- Back wall of a mains-powered laboratory instrument. It carries the power supply, fans and sockets. We need 1,500 a year.
- Positions are (x from the middle, positive on the right seen from the front; z from the bench), mm.
- Housing: sides 337 apart inside, screwed at z 440; floor at z 12, screwed at x ±80; roof at z 486.5. Up to z 55 the sides are only 333 apart. The corners are rounded inside, by 16 at the floor and 16.5 at the roof. Both screw rows lie 13 inside the panel's outer face and are driven from outside.
- Deck edge: M3 threads (±95, 200).
- Two 120 mm fans blow out at (0, 74.5) and (0, 423): bore 115.6, screws 105 apart. Fingers must not reach the rotors.
- Supply, 0.98 kg: M4 threads (±75, 273 and 323).
- Mains inlet: snaps into 27.5 x 32 in 1.5 mm sheet (135, 60). USB socket: (-70, 220).
- Drawer spring's rod: M5 (76, 149). The spring pushes on the panel with 8.3 N.
- Two M4 earth studs: (110, 60), (135, 110).

The inlet's clips fix the sheet at 1.5 mm. Galvanised DX51D suits the earth studs, since zinc conducts and no paint has to be kept off their seats. The panel is lasered and bent.

- **Fan grilles:** cut straight into the sheet, so no separate guards are needed. Each has 30 slots, 4 mm wide at 7 mm pitch, that follow the fan's 115.6 mm bore. Fingers stay out, while 4/7 or 57% of the width is open. A 4 mm web across the middle halves the length of the bars.
- **Flanges:** two at the sides and one at the foot, 22 mm deep. They stiffen the panel and hold self-clinching M3 nuts in 4.2 mm holes, for screws driven from outside.
- **Supply:** its weight, 0.98 x 9.81 = 9.6 N, is shared by four screws in 4.5 mm holes.
- **Other openings:** 14 x 13 mm for USB, 5.5 mm for the rod's screw, and 5.2 mm for the fan screws.

The part in CadQuery (millimetres):

```python
"""Rear panel."""

import math
import cadquery as cq


def grid(xs, ys):
    return [(x, y) for x in xs for y in ys]


def pm(half, middle=0):
    return middle - half, middle + half


H, FOOT_H, REAR, CORNER = 488, 10, 390, 18
W = 340
THIN, THICK = 1.5, 2  # sheet gauges; a brake bend's inner radius is its gauge
FLOOR = FOOT_H + THICK
SIDE = W / 2 - THIN  # inner face of the cover
BASE_LEG = 55
LIP = 22
LIP_Z = (185, 462)
LIP_X = 98
WALL_SCREW_X, WALL_SCREW_IN, DECK_EDGE_X = pm(80), 13, pm(95)
LIP_SCREW_Z = 440
VENT, VENT_PITCH = 4, 7
CLINCH = {3: (4.2, 6.3, 1.5), 4: (5.4, 7.9, 2)}
ROD_X = 76
ROD_Z = 149
PLATE_T = 6
DECK_Z = 197
DECK_TOP = DECK_Z + PLATE_T
BOARD_T = 1.6
MAIN_Z = DECK_TOP + 10
USB_X = -70
SUPPLY_Z = 298
FAN_BORE = 115.6
FAN_Z = (74.5, 423)
INLET, INLET_CUT = (135, 60), (27.5, 32)  # IEC 60320 C14
STUD = (135, 110)
INLET_STUD = (110, 60)
CLEAR = {2.5: 2.9, 3: 3.4, 4: 4.5, 5: 5.5, 6: 6.6}


def block(width, depth, height, z):
    """A block that reaches from the tips of the flanges towards the rear."""
    return cq.Workplane("XY", origin=(0, REAR - LIP, z)).box(
        width, depth, height, centered=(True, False, False)
    )


def window(width, height, r=1):
    return cq.Sketch().rect(width, height).vertices().fillet(r)


# wall
low, high = FLOOR + 2 * THIN + 1, H - THIN - 0.5
wall = (
    cq.Workplane("XZ", origin=(0, REAR, (low + high) / 2))
    .rect(2 * (SIDE - 2 * THIN - 1), high - low)
    .extrude(THIN)
    .edges("|Y")
    .fillet(CORNER - 4)
)

# side flanges
lip_h = LIP_Z[1] - LIP_Z[0]
sides = (
    block(2 * SIDE, LIP, lip_h, LIP_Z[0])
    .edges("|Z and >Y")
    .fillet(2 * THIN)
    .cut(
        block(2 * (SIDE - THIN), LIP - THIN, lip_h, LIP_Z[0])
        .edges("|Z and >Y")
        .fillet(THIN)
    )
)

# bottom flange
leg_h = BASE_LEG - FLOOR
foot = (
    block(2 * LIP_X, LIP, leg_h, FLOOR)
    .edges("|X and >Y and <Z")
    .fillet(2 * THIN)
    .cut(
        block(2 * LIP_X, LIP - THIN, leg_h - THIN, FLOOR + THIN)
        .edges("|X and >Y and <Z")
        .fillet(THIN)
    )
)

# clinch nut holes in the flanges
screw = REAR - WALL_SCREW_IN
side_holes = (
    cq.Workplane("YZ", origin=(0, screw, LIP_SCREW_Z))
    .circle(CLINCH[3][0] / 2)
    .extrude(SIDE + 1, both=True)
)
foot_holes = (
    cq.Workplane("XY", origin=(0, 0, FLOOR))
    .pushPoints(grid(WALL_SCREW_X, (screw,)))
    .circle(CLINCH[3][0] / 2)
    .extrude(THIN)
)

panel = wall.union(sides).union(foot).cut(side_holes).cut(foot_holes)
panel = panel.copyWorkplane(cq.Workplane("XZ", origin=(0, REAR, 0)))

# fan grilles
for x in (k * VENT_PITCH for k in range(-7, 8)):
    reach = math.sqrt((FAN_BORE / 2) ** 2 - x**2)
    places = [(x, z) for middle in FAN_Z for z in pm(reach / 2, middle)]
    panel = panel.pushPoints(places).placeSketch(window(VENT, reach - 4, 1.9)).cutBlind(THIN)

# connectors
panel = (
    panel.pushPoints([INLET])
    .placeSketch(window(*INLET_CUT))
    .cutBlind(THIN)
    .pushPoints([(USB_X, MAIN_Z + BOARD_T + 5.5)])  # USB type B
    .placeSketch(window(14, 13))
    .cutBlind(THIN)
)

# round holes
for d, places in (
    (CLEAR[3], grid(DECK_EDGE_X, (DECK_Z + PLATE_T / 2,))),
    (5.2, [p for z in FAN_Z for p in grid(pm(52.5), pm(52.5, z))]),
    (CLEAR[4], grid(pm(75), pm(25, SUPPLY_Z))),
    (CLEAR[5], [(ROD_X, ROD_Z)]),
    (4, [STUD, INLET_STUD]),
):
    panel = panel.pushPoints(places).circle(d / 2).cutBlind(THIN)

result = panel
```
